- Twelve a year are needed, six to a machine.
- The part is the body of a rod that hangs a moving stage from a fixed deck. The stage swings up to 250 mm from the middle.
- Each end carries a ball joint. The ball centres are 950 mm apart, and the end fittings take up the first 30 mm from each centre.
- The end fittings have a spigot 26 mm long that is turned to suit the part, with a 0.1 mm glue line.
- Leg drives act on the stage from above, so the load reverses. With all drives of one leg at their peak, the worst rod sees about 1.5 kN, push or pull; allow 2.0 kN.
- The rods move with the patient, so mass counts.
- Dry indoor air; the rods are in plain view.

Push decides this part, not pull. Between its balls the rod is a pin-ended strut of 950 mm. A 20 × 1.5 mm tube in 6061-T6 has I = 3,750 mm⁴, and π² × 69,000 × 3,750 / 950² gives 2.8 kN, 1.4 times the load. A 16 × 1.5 tube buckles at 1.4 kN and fails. A 25 × 2 tube would hold, but weighs about two thirds more.

The length follows from the ends: 950 − 2 × 30 = 890 mm.

The tube is stock, sawn square and anodised black. It has no holes or threads, as the end fittings are glued in. Over a 17 mm bore and 26 mm of spigot the glue has about 1,390 mm², so 2.0 kN shears it at only 1.4 MPa.

The model, in CadQuery:

```python
"""Hanger tube."""

import cadquery as cq

ROD_D, ROD_WALL, HANG = 20, 1.5, 950
NUT_AT = 22
NUT_H = 4
INSERT_FLANGE = 4
SEAT = NUT_AT + NUT_H + INSERT_FLANGE  # from a ball's centre to the end of the tube

result = cq.Workplane("XY").circle(ROD_D / 2).circle(ROD_D / 2 - ROD_WALL).extrude(HANG - 2 * SEAT)
```
